Spray leaves a drone's tank through a neck that points straight down, and this part closes the neck and connects the pump's suction hose, which has a 12 mm bore and is held by a clip. Measured from the neck's end face, an M60 x 2 outside thread runs from 3 to 13.5 mm. The part must carry a flat rubber seal, 60.6 mm outside, 40 mm inside and 2 mm thick, and a suction strainer with a 22 mm bore that stands up into the neck's 36 mm opening. Users unscrew it by hand to clean the strainer. The hose gets tugged sideways, and the liquid is farm chemicals. 300 a year.

The chemicals point to PP, injection moulded. Neither the thread nor the hose's barb would come out of a straight-pull mould, and at 300 a year both are cheaper cut on a lathe than formed by moving cores.

The cup has a 2.6 mm wall and 12 ribs for the hand. Behind the thread the bore widens to 60.3 mm, which grips the 60.6 mm seal. In the middle a short stub, 22 mm across and 5 mm high, takes the strainer, so it comes out with the cover and can be rinsed.

The hose goes on a spigot 26 mm long, 12 mm outside and 8 mm inside. Near its tip a barb rises to 13.5 mm. Behind it 14 mm of plain spigot is left for the clip, so the hose can't slide off past the barb. Sideways tugs bend the spigot at its foot, where four gussets, 4.5 mm high where they meet it, spread the load into the cover.

CAD program (CadQuery, mm):

```python
"""Outlet cover, drawn upside down: its spigot points up. z = 0 is the face that the seal lies on; the neck's end face comes at z = -2, before the seal is squeezed."""

from math import radians, tan
import cadquery as cq

OUTLET_D = 60
OUTLET_PITCH = 2
CAP_UNDERCUT = 7
UNDERCUT_LEDGE = 0.3
SEAL_SEAT = 0.3
FIT_DRAFT = 0.55
CAP_WALL = 2.6
CAP_EDGE = 4
CAP_RIB = (3, 3)
COVER_H, COVER_RIBS, SPIGOT_D, SPIGOT_BORE, SPIGOT_L = 21, 12, 12, 8, 26     # spigot for a 12 mm suction hose and its clip; open until the buyer's pump is on it
BARB_D, BARB_TIP_D, BARB_L, BARB_LAND = 13.5, 11.5, 5, 1        # the hose's clip sits behind it
GUSSET = (20, 7, 2)             # four round the spigot: radius and height of the cone that trims them, thickness; they meet the spigot 4.5 mm up
STRAINER_BORE = 22
STRAINER_SEAT = 5


def cone(bottom_radius, top_radius, height, z=0):
    """An upright cone, its base at z."""
    return cq.Workplane(obj=cq.Solid.makeCone(bottom_radius, top_radius, height, cq.Vector(0, 0, z)))


def cap_hollow(bore, pitch, height):
    """The thread, and behind it the undercut that keeps the seal; it ends on a ledge, clear of the seal's seat."""
    ledge = cq.Workplane("XY").circle(bore / 2 - 0.54 * pitch).extrude(-UNDERCUT_LEDGE)
    below = cq.Workplane("XY", origin=(0, 0, -UNDERCUT_LEDGE))
    thread = below.circle(bore / 2).extrude(-(height - CAP_WALL - UNDERCUT_LEDGE))
    undercut = below.circle((bore + SEAL_SEAT) / 2).extrude(-(CAP_UNDERCUT - UNDERCUT_LEDGE))
    return thread.union(undercut).union(ledge)


def screw_cap(bore, pitch, height, ribs):
    """A ribbed cup, its mouth down; z = 0 is the inside of its top."""
    cap = (
        cone(bore / 2 + CAP_WALL + height * tan(radians(1)), bore / 2 + CAP_WALL, height, CAP_WALL - height)
        .faces(">Z").edges().fillet(CAP_EDGE - 1)
    )
    rib_section = (
        cq.Sketch()
        .parray(bore / 2 + CAP_WALL + 1, 0, 360, ribs)
        .rect(CAP_RIB[0] + 1, CAP_RIB[1])
        .reset().vertices().fillet(1).reset()
    )
    rib_ring = (
        cq.Workplane("XY", origin=(0, 0, CAP_WALL - height))
        .placeSketch(rib_section)
        .extrude(height - CAP_EDGE, taper=1)
    )
    return cap.union(rib_ring).cut(cap_hollow(bore, pitch, height))


def spigot_hole():
    return cone(SPIGOT_BORE / 2 + 0.25, SPIGOT_BORE / 2, CAP_WALL + SPIGOT_L)


SPIGOT = [(CAP_WALL + z, d) for z, d in ((SPIGOT_L, BARB_TIP_D), (SPIGOT_L - BARB_L + BARB_LAND, BARB_D), (SPIGOT_L - BARB_L, BARB_D), (SPIGOT_L - BARB_L, SPIGOT_D),
                                         (GUSSET[1], SPIGOT_D), (GUSSET[1], BARB_D + 0.6), (0, BARB_D + 0.8))]

reach, height, thickness = GUSSET
top = cq.Workplane("XY", origin=(0, 0, CAP_WALL))
gussets = (
    top.rect(3 * reach, thickness).extrude(height, taper=1)
    .union(top.rect(thickness, 3 * reach).extrude(height, taper=1))
    .intersect(cone(reach, 0, height, CAP_WALL))
)

spigot = (
    cq.Workplane("XZ")
    .polyline([(0, CAP_WALL), *[(d / 2, z) for z, d in SPIGOT[::-1]], (0, CAP_WALL + SPIGOT_L)])
    .close()
    .revolve(360, (0, 0, 0), (0, 1, 0))
)

cover = (
    screw_cap(OUTLET_D, OUTLET_PITCH, COVER_H, COVER_RIBS)
    .union(spigot)
    .union(gussets)
    .union(cone(STRAINER_BORE / 2, STRAINER_BORE / 2 + STRAINER_SEAT * tan(radians(FIT_DRAFT)), STRAINER_SEAT, -STRAINER_SEAT))
    .cut(cone(STRAINER_BORE / 2 - 1.4, STRAINER_BORE / 2 - 1.6, STRAINER_SEAT, -STRAINER_SEAT))
    .cut(spigot_hole())
)

result = cover
```
